At the tool end of a robot arm, a wire bundle 5.6 mm thick comes up along the turning axis. It twists by 180° each way below this point. It must be held here, on the axis, so that the twist never reaches the plugs.

Measure from the shoulder inside the end ring, upward:
- The shoulder is a ring face from Ø48 to Ø62, with Ø62 free above it.
- Two M2.5 × 10 screws on Ø55, at 20° and 200°, go 5.4 mm into it.
- They also hold a circuit board, 1.6 mm thick, whose underside lies at +3. It has a Ø20 hole in the middle.
- The bundle is tied at +8. Everything must stay below +15.
- Thin sensor leads pass at 180°, 26.5 mm from the axis.

The pull is a few newtons. The place is dry and closed. 100 a year.

A flat ring with an arm and an upright post is awkward to mill and too rare for a mould, so it is printed in nylon powder. PA12 is tough, does not cut wires and insulates beside the board.

The ring is 3 mm thick and lies between shoulder and board, so the board's own two screws hold it. It runs from Ø48 to Ø61.2, which leaves 0.4 mm to the wall.

From the 200° side an arm 7 mm wide reaches inward and stops 2.8 mm from the axis, half the bundle's thickness. A post of Ø4 stands on its end, centred 4.8 mm out. A bundle tied against it therefore lies on the axis.

The post passes the board's hole with 2.2 mm left beside its head, and rises to +14. That head, Ø6, keeps the tie from slipping off. A gap 9 mm wide at 180° lets the sensor leads through.

The model, in build123d:

```python
"""Tie ring. It lies under the button board, on the same screws; its post stands up through the board, and the harness is tied to it on the axis.
z = 0 is the end face of the arm, so the shoulder that the brief measures from lies at z = -45."""

from build123d import *

class Sizes:
    """A named set of sizes. Round things are given by their radius."""

    def __init__(self, **sizes):
        self.__dict__.update(sizes)


CLEAR = {2.5: 2.9, 3: 3.4, 4: 4.5, 5: 5.5, 6: 6.6, 8: 9, 12: 13.5}
TEACH = Sizes(waist=-74, waist_radius=44, end=-26, end_radius=43, bore=31, step=-45, board=-42, board_hole=10, neck_bore=24, buttons=-56, button_angles=(-40, 0, 40), seat=41.5,
              screws=36.5, board_screws=27.5, board_angles=(20, 200))
TIE_RING = Sizes(arm=7, post=2, bundle=2.8, top=-31, tie=-37)


def polar(radius, angles, z=0):
    return [Rot(0, 0, a) * Pos(radius, 0, z) for a in angles]


def broken(points, edge=0.4):
    """A half section (radius, height) with its square outside corners chamfered; a third number is that corner's own chamfer."""
    area = sum(a[0] * b[1] - b[0] * a[1] for a, b in zip(points, points[1:] + points[:1]))
    out = []
    for before, here, after in zip(points[-1:] + points[:-1], points, points[1:] + points[:1]):
        p = Vector(here[:2])
        u, v = Vector(before[:2]) - p, Vector(after[:2]) - p
        size = here[2] if len(here) > 2 else min(edge, round(0.35 * min(u.length, v.length), 1))
        if size and p.X > 0 and abs(u.normalized().dot(v.normalized())) < 0.3 and v.cross(u).Z * area > 0:
            out += [tuple(p + w.normalized() * size)[:2] for w in (u, v)]
        else:
            out.append(here[:2])
    return out


def section(points, edge=0.4):
    """The sketch that a turned piece is revolved from."""
    return Face(Wire.make_polygon([(r, 0, z) for r, z in broken(points, edge)]))


def spun(points, place=Location(), edge=0):
    return Solid.revolve(section(points, edge), 360, Axis.Z).moved(place)


def band(inner, outer, low, high):
    return [(inner, low), (outer, low), (outer, high), (inner, high)]


def rod(radius, low, high, place=Location()):
    return Solid.make_cylinder(radius, high - low).moved(place * Pos(0, 0, low))


def block(xs, ys, zs):
    return Solid.make_box(xs[1] - xs[0], ys[1] - ys[0], zs[1] - zs[0]).moved(Pos(xs[0], ys[0], zs[0]))


def through(d, depth):
    return rod(d / 2, -depth, 0)


def cut(tool, places=(Location(),), frame=Location()):
    add([tool.moved(frame * p) for p in places], mode=Mode.SUBTRACT)


t, r = TEACH, TIE_RING
turn, post = Rot(0, 0, t.board_angles[1]), r.bundle + r.post
with BuildPart() as part:
    revolve(section(band(t.neck_bore, t.bore - 0.4, t.step, t.board), 0), Axis.Z)
    add(block((r.bundle, t.neck_bore + 1), (-r.arm / 2, r.arm / 2), (t.step, t.board)).moved(turn))
    add(spun([(0, t.board), (r.post, t.board), (r.post, r.top - 2.5), (r.post + 1, r.top - 1.5), (r.post + 1, r.top), (0, r.top)], turn * Pos(post, 0)))
    cut(block((-t.bore, 1.5 - t.neck_bore), (-4.5, 4.5), (t.step, t.board)))
    cut(through(CLEAR[2.5], t.board - t.step), polar(t.board_screws, t.board_angles, t.board))

result = part.part
```
